Operators push the flattened mouth of a filled bag between two running belts. Please design the fixed piece that leads the mouth in and keeps fingers out of the belt wheels at the infeed. 1,500 a year.

It hangs under a steel plate by two M4 threads on the bag's plane. Datum: the thread nearer the wheels, at the plate's underside. The second thread is 13 mm further toward the operator, and the plate ends 26 mm from the datum on that side.

The wheels are 54 mm across and reach down to 52 mm below the plate. Their axes lie 27.25 mm to either side of the bag's plane, 40.3 and 50.7 mm from the datum, and either may come 2 mm closer. The seal line is 42 mm below the plate. The bag must be able to pass out underneath. The piece is wiped daily.

A mouth that comes in by hand needs a wide opening, and a finger needs a narrow end. That makes a tapering channel, open below for the bag. I fold it from 1.5 mm 304 sheet, laser-cut. The channel is too narrow for a press-brake punch, so both walls are folded over a mandrel.

The walls stand at 16° each and are 42 long. The gap goes from 28 mm at the operator's end to 5 mm at the wheels. A 12 mm finger jams about 12 mm before the narrow end. The walls hang 52 mm down, as low as the wheels and 10 mm below the seal line, so the whole seam area is guided.

The narrow end lies 20 mm from the datum toward the wheels and stays over 2 mm clear of them even at their closest. Both screws sit where the channel is at least 16 mm wide, so an 8 mm head and a driver fit from below.

The channel alone does not keep fingers out of the wheels. It covers only 16 mm to either side of the bag's plane, while the wheels reach out to 54 mm, and their open fronts turn in toward the outside of the walls, where a finger is drawn into a gap of 2 to 4 mm at the nearer wheel and 10 to 11 mm at the other. So each wall has a wing at the operator's end, folded outward to 60 mm from the bag's plane and reaching 52 mm below the plate. A finger that goes straight in past its edge misses the wheel by over 5 mm.

The wings start 10 mm below the plate: a 12 mm finger does not pass there, but a spanner reaches the belts' tracking screws behind them. They stand 3 mm inside the plate's end, and their outer corners are rounded for the hands and the cloth. They are folded on the press brake first, and the walls after them. A hand that reaches behind a wing, from below or round its outer edge, can still touch a wheel, so the machine's instructions must warn of both.

The model, in CadQuery:

```python
"""Entry guide. A tapering channel, open below, with a wing on each side: it leads the bag's mouth between the belt wheels and keeps the fingers that follow it from them.

The origin is at the narrow end, on the bag's plane and at the plate's underside; x points to the operator, and the brief's datum is at x = 20.
"""

from math import cos, radians, sin
import cadquery as cq

SHEET = 1.5
ENTRY_L = 42
ENTRY_H = 52
ENTRY_GAP = 5
ENTRY_ANGLE = 16
ENTRY_SCREWS = (20, 33)
WING_Y = 60  # from the bag's plane: past the wheels, which reach out to 54
WING_TOP = 10  # below the plate: room for a spanner, not for a finger
WING_R = 5

flat = SHEET + 0.5
angle = radians(ENTRY_ANGLE)
wall = cq.Plane(
    origin=(0, ENTRY_GAP / 2, 0),
    xDir=(-sin(angle), cos(angle), 0),
    normal=(cos(angle), sin(angle), 0),
)
near, far = [wall.toWorldCoords((-flat, 0, x)) for x in (0, ENTRY_L)]

side = (
    cq.Workplane(wall)
    .moveTo(-flat, 0)
    .lineTo(-SHEET, 0)
    .tangentArcPoint((2 * SHEET, -2 * SHEET))
    .lineTo(SHEET, -ENTRY_H)
    .lineTo(0, -ENTRY_H)
    .lineTo(0, -2 * SHEET)
    .tangentArcPoint((-SHEET, SHEET))
    .lineTo(-flat, -SHEET)
    .close()
    .extrude(ENTRY_L)
)
top = (
    cq.Workplane("XY")
    .polyline([(near.x, 0), (far.x, 0), (far.x, far.y), (near.x, near.y)])
    .close()
    .extrude(-SHEET)
)
# The wing is bent outward from the wall's end, round an upright axis at `bend`
end, back, bend = [wall.toWorldCoords((t, 0, ENTRY_L)) for t in (0, SHEET, 2 * SHEET)]
wing = (
    cq.Workplane("XY", origin=(0, 0, -WING_TOP))
    .moveTo(end.x, end.y)
    .radiusArc((bend.x + 2 * SHEET, bend.y), -2 * SHEET)
    .lineTo(bend.x + 2 * SHEET, WING_Y)
    .lineTo(bend.x + SHEET, WING_Y)
    .lineTo(bend.x + SHEET, bend.y)
    .radiusArc((back.x, back.y), SHEET)
    .close()
    .extrude(WING_TOP - ENTRY_H)
    .faces(">Y")
    .edges("|X")
    .fillet(WING_R)
)
guide = (
    side.union(top)
    .union(wing)
    .mirror("XZ", union=True)
    .copyWorkplane(cq.Workplane("XY"))
    .pushPoints([(x, 0) for x in ENTRY_SCREWS])
    .hole(4.5)
)

result = guide
```
